The rounded upright corners at the leading end of a cart's body need covers. One part should serve left and right. The datum is the centre of the corner's arc and the top of the steel floor plate there.

1. The neighbouring covers' faces lie 50 mm from the centre on both sides, and stop 24.5 mm short of it. The corner continues them flush. Only the end cover's lowest 35 mm step back, to 8 mm from the centre, for a scanner's slot.
2. The floor plate is 4.8 mm thick, its edge rounded at 46.5 mm radius. That edge must be hidden.
3. Below, two M3 screws come up through the plate on a 36 mm radius, at 20° and 70°, with 5 mm to spare.
4. The deck's underside is at 172.2. One M3 screw comes down through it on the same radius, at 45°, also with 5 mm to spare.
5. It takes everyday knocks from boxes and shoes.
6. 60 a year, and no tooling may be made for it.

A curved shell with inside ledges would need a mould or hand forming; at this quantity I print it in PA12 powder, standing upright, and paint it. PA12 is tough enough to give under a knock.

The shell is 3 mm thick. Outside it follows a 50 mm arc with a 24 mm straight leg on each side, which leaves a 0.5 mm seam to the next cover. Its inner face, at 47 mm, passes the plate's edge with 0.5 mm to spare. The wall runs down to 6.8 mm below the plate's top, so the whole edge is covered.

Two quarter-ring shelves, 8 mm thick, stand on the plate and under the deck. Holes of 4 mm take melted-in M3 inserts, because threads in nylon would wear when the deck is taken off. The lower shelf has two, the upper one.

Everything is alike about the diagonal, so turning the part by 90° makes it fit the other side.

CAD program (CadQuery, mm):

```python
"""Tail corner. About the centre of its arc; alike on both sides of its diagonal.
z counts from the ground: the floor plate's top is at 139.76."""

import math
import cadquery as cq

DECK_T = 3.04
PLATE_T = 4.76
DECK_Z = 315
TAIL_SEAM_Y = 368
TAIL_Y = 442
TAIL_R = 50
LIGHT_Z, LIGHT_H = 123, 20
ARCH_Z = LIGHT_Z + LIGHT_H / 2
FRAME_TOP = DECK_Z - DECK_T
DRIVE_DECK_Z = 135
DRIVE_DECK_TOP = DRIVE_DECK_Z + PLATE_T
CORNER_WALL = 3
TAIL_LEG = TAIL_Y - TAIL_R - TAIL_SEAM_Y
TAIL_BOSS_R, TAIL_FOOT_ANGLES, SHELF = 36, (20, 70), 8


def tail_boss(angle, radius=TAIL_BOSS_R):
    return (radius * math.cos(math.radians(angle)), radius * math.sin(math.radians(angle)))


def shelf(z, angles):
    """A quarter ring with a hole for an insert at each angle."""
    inner, outer = TAIL_BOSS_R - 8, TAIL_R - 1
    return (
        cq.Workplane("XY", origin=(0, 0, z))
        .moveTo(inner, 0)
        .lineTo(outer, 0)
        .threePointArc(tail_boss(45, outer), (0, outer))
        .lineTo(0, inner)
        .threePointArc(tail_boss(45, inner), (inner, 0))
        .close()
        .pushPoints([tail_boss(angle) for angle in angles])
        .circle(4 / 2)
        .extrude(SHELF)
    )


inside = TAIL_R - CORNER_WALL
part = (
    cq.Workplane("XY", origin=(0, 0, ARCH_Z))
    .moveTo(TAIL_R, -TAIL_LEG)
    .lineTo(TAIL_R, 0)
    .threePointArc(tail_boss(45, TAIL_R), (0, TAIL_R))
    .lineTo(-TAIL_LEG, TAIL_R)
    .lineTo(-TAIL_LEG, inside)
    .lineTo(0, inside)
    .threePointArc(tail_boss(45, inside), (inside, 0))
    .lineTo(inside, -TAIL_LEG)
    .close()
    .extrude(FRAME_TOP - ARCH_Z)
)

# shelves for the inserts
part = part.union(shelf(DRIVE_DECK_TOP, TAIL_FOOT_ANGLES))
part = part.union(shelf(FRAME_TOP - SHELF, [45]))

result = part
```
